Two linear guides cross at right angles in each corner of an alignment stage. This part carries the upper guide's carriage, upside down, on the plate of the lower slide. Origin: the joint face, at the middle dowel.
- Plate below: 2.5 mm dowels at (0, 0) and (0, −13.5), standing 2.3 high; M2 threads at (±7.75, −13.5) and (−7.75, 13.5).
- Carriage above: mounting face at Z 4.2, 17 wide in X, 22.5 long in Y, M2 threads 2.5 deep on 12 (X) × 8 (Y).
- The joint's screws must be reachable from above with the carriage fitted, because the guide is clocked square to 2 µm in 10 mm on the built stage.
- Other slides pass beyond Y 11, except at X −11 to 0.
- Thrust 170 N sideways.
- Four saddles share one table. A washer above each is ground to suit its corner, and levels the four within 0.005 mm, so the saddles' own heights needn't match. 800 a year.

The washers even out height but not tilt, so I choose C45, mill it from both sides, and grind the joint face and the slot's floor parallel. Matched sets of four aren't needed.

The pad is 4.7 thick. A slot 0.5 deep and 17.2 wide takes the carriage, which is pushed against one flank. The carriage's screws come from below, and their 2 mm heads sink 2.2, clear of the joint.

Outside Y ±11.3 the saddle steps down to 2.5 mm flanges. The joint's M2 screws stand there, just beyond the carriage's ends, so a key reaches them from above. On the crowded side only a small ear remains, for one screw.

For clocking, the middle dowel has a close hole of 2.52 and the second dowel one of 2.8. That gives 0.15 mm each way over 13.5, or 11 mrad of swivel. The screws' 2.4 mm holes allow the same movement.

The part in CadQuery (millimetres):

```python
"""Cross saddle."""

import cadquery as cq

LEAD_IN = 0.3  # chamfer of bores and spigots
GUIDE_ROOM = 0.2  # a slot is this much wider than its rail or carriage; where it must square them up, one flank is the datum
DOWEL_SLIP = 0.02  # reamed over size where the part comes off its dowels
SLOT_DEPTH = 0.5  # shoulders that square up rails and carriages
CLEAR = {2: 2.4, 2.5: 2.9, 3: 3.4, 4: 4.5}
COUNTERBORE = {2: 4.2, 3: 6, 4: 8}
LIGHT = dict(width=17, along=8, across=12)
SLIDE_W = 31
EAR_L = 4.5
JOINT_ALONG = 15.5
JOINT_ACROSS = 27
JOINT_DOWEL_D = 2.5
TRIM_HOLE = 2.8  # the saddle swivels 11 mrad each way about its middle dowel, and is squared before its screws are tightened
IDLE_INNER = 10.5
SADDLE_L, SADDLE_T, SADDLE_FLANGE, SADDLE_PAD, SADDLE_SINK = 20, 4.7, 2.5, 22.6, 2.2
BLEND_R = 3.5
LOW = (True, True, False)


def row(pitch, count):
    return [(k - (count - 1) / 2) * pitch for k in range(count)]


JOINT_SCREWS = [(x, -JOINT_ACROSS / 2) for x in row(JOINT_ALONG, 2)] + [(-JOINT_ALONG / 2, JOINT_ACROSS / 2)]
JOINT_DOWELS = [(0, 0), (0, -JOINT_ACROSS / 2)]


def ear(inner):
    """Corners of the ear for the single screw at +Y, from the edge at Y = inner toward -X."""
    tip = EAR_L - SADDLE_L / 2
    return [(tip + SLIDE_W / 2 - inner, inner), (tip, SLIDE_W / 2), (-SADDLE_L / 2, SLIDE_W / 2)]


SADDLE_OUTLINE = [(-SADDLE_L / 2, -SLIDE_W / 2), (SADDLE_L / 2, -SLIDE_W / 2), (SADDLE_L / 2, IDLE_INNER), *ear(IDLE_INNER)]

# flanges for the joint's screws
flanges = (
    cq.Workplane("XY", origin=(0, 0, SADDLE_FLANGE))
    .pushPoints([(0, y) for y in row(SADDLE_PAD + SLIDE_W, 2)])
    .box(SADDLE_L, SLIDE_W, SADDLE_T, centered=LOW)
)

# the carriage lies against the flank on the ear's side
slot = cq.Workplane("XY", origin=(GUIDE_ROOM / 2, 0, SADDLE_T - SLOT_DEPTH)).box(
    LIGHT["width"] + GUIDE_ROOM, SLIDE_W, SLOT_DEPTH, centered=LOW
)

top = cq.Workplane("XY", origin=(0, 0, SADDLE_T))
underside = cq.Workplane(cq.Plane(origin=(0, 0, 0), xDir=(1, 0, 0), normal=(0, 0, -1)))  # its y runs toward -Y

saddle = (
    cq.Workplane("XY")
    .polyline(SADDLE_OUTLINE)
    .close()
    .extrude(SADDLE_T)
    .edges(cq.selectors.NearestToPointSelector((*ear(IDLE_INNER)[0], SADDLE_T / 2)))
    .fillet(BLEND_R)
    .cut(flanges)
    .cut(slot)
    .copyWorkplane(underside)
    .rarray(LIGHT["across"], LIGHT["along"], 2, 2)
    .cboreHole(CLEAR[2], COUNTERBORE[2], SADDLE_SINK)
    .copyWorkplane(top)
    .pushPoints(JOINT_SCREWS)
    .hole(CLEAR[2])
)
for (x, y), d in zip(JOINT_DOWELS, (JOINT_DOWEL_D + DOWEL_SLIP, TRIM_HOLE)):
    saddle = saddle.copyWorkplane(underside).pushPoints([(x, -y)]).cskHole(d, d + 2 * LEAD_IN, 90)

result = saddle
```
